Small cores, 20 mm in diameter and 20 mm high with 1 mm chamfers, fall from a magazine into a holder. A turning arm carries it half a turn in one second, and a gripper lifts the core out. Please design the holder; there are two on each arm, 300 a year.

Heights are from the arm's top face:
- The arm is 6.35 mm thick and has a reamed 20 mm hole for each holder.
- The core must stand at 6 mm.
- The magazine's spout has a 21 mm bore and ends at 29 mm.
- The gripper's fingertips come down to 20 mm.
- A 12 mm optical sensor looks straight up from 7 mm below the arm and must see whether a core is there.

The core may not tip over or catch on its way in.

Everything is round and on one axis, so this is a turned part in 6061-T6. Seat and sight hole are bored from the mouth, and the spigot is turned from the other end.

The seat is 22 mm in diameter, wider than the spout above it, and its mouth has a 0.5 mm chamfer. A core that leaves the spout a little off centre still drops in. The rim stands 18 mm above the arm. It holds the core over 12 mm of its height, so the core can't tip as the arm stops. It also stays 2 mm below the fingertips, which get the top 6 mm to grip.

A 15 mm hole runs through the floor, wider than the sensor. The core stands on the ledge around it, on a ring from 15 to 18 mm.

The spigot is 20.05 mm, a press fit in the reamed hole. It is 6 mm long, so it ends inside the arm. The body, 28 mm across, leaves 3 mm of wall.

The part in build123d (millimetres):

```python
"""Core cup."""

from functools import cache
from build123d import *

LEAD_IN = 0.5
PRESS_FIT = 0.05  # a turned spigot in a reamed hole
CUP = (28, 6, 12)
CUP_SEAT = 22
CUP_SPIGOT = (20, 15)


def turned(steps, plane=Plane.XY, mode=Mode.ADD):
    """A round body about the plane's normal, from (diameter, height) corners."""
    with BuildSketch(Plane(plane.origin, plane.x_dir, -plane.y_dir)) as half:
        with BuildLine():
            Polyline(*[(d / 2, z) for d, z in steps], close=True)
        make_face()
    revolve(half.sketch, Axis(plane.origin, plane.z_dir), mode=mode)


@cache
def make_core_cup():
    (d, floor, depth), (spigot, sight), seat = CUP, CUP_SPIGOT, CUP_SEAT
    with BuildPart() as cup:
        turned([(sight, -6), (spigot - 1, -6), (spigot + PRESS_FIT, -5.5), (spigot + PRESS_FIT, 0), (d, 0), (d, floor + depth), (seat + 2 * LEAD_IN, floor + depth), (seat, floor + depth - LEAD_IN), (seat, floor), (sight, floor)])
    return cup.part


result = make_core_cup()
```
